Inside a mower's sealed housing, each caster stem comes up through an open sleeve, and this part must close the sleeve against hose water while a Hall sensor above still reads the magnet on the stem. Heights count from the four ribs round the sleeve: the sleeve is 20.3 mm across up to 1.5 mm and 17.5 mm from there to 6.5 mm, with a 17 × 2 mm O-ring on the step; the 8 mm magnet reaches 23 mm, a 15 mm clip on the stem reaches 18 mm, both drop by 8 mm, and the sensor's screwed-down board has its underside at 25.5 mm. The yearly number is 100,000.

Two things set the shape: the O-ring and the narrow space under the board. The lower part has a bore of 20.56 mm round the 17.5 mm sleeve. That leaves 1.55 mm for the 2 mm cord, a squeeze of 22 %. The mouth widens below this bore, so the ring slides in without being cut.

Above the sleeve the cap narrows to about 17.2 mm inside, which clears the 15 mm clip. The roof is 1.5 mm thick and stays 1 mm above the magnet. Plastic lets the field through.

The cap stands on the ribs and its flat top touches the board, so the board's own screw keeps it down and it needs none. It is moulded in ASA and parted at the mouth, which keeps the seam off the sealing bore.

The model, in CadQuery:

```python
"""Stem cap. It shuts the sleeve's top on an O-ring; the Hall board lies on it and keeps it down.

Here z counts from the ground under the mower: the tops of the ribs are at z = 101.5.
"""

import cadquery as cq

HALL_Z = 127
STEM_CAP_Z, STEM_RING_Z, STEM_RING_R = 101.5, 104.4, (8.72, 10.28)  # the cap's O-ring lies between these radii


def section(points):
    """The half section (r, z) of a round piece."""
    return cq.Workplane("XZ").polyline(points).close()


(inner, outer), mouth, step = STEM_RING_R, STEM_CAP_Z, STEM_RING_Z + 1.4
cap = section([
    (0, HALL_Z), (inner + 1.4, HALL_Z), (inner + 1.65, step + 1.5), (outer + 1.5, step + 1.5),
    (outer + 1.6, mouth), (outer + 0.4, mouth), (outer, mouth + 1.3), (outer, step),
    (inner + 0.15, step), (inner - 0.1, HALL_Z - 1.5), (0, HALL_Z - 1.5),
]).revolve(360, (0, 0, 0), (0, 1, 0))

result = cap
```
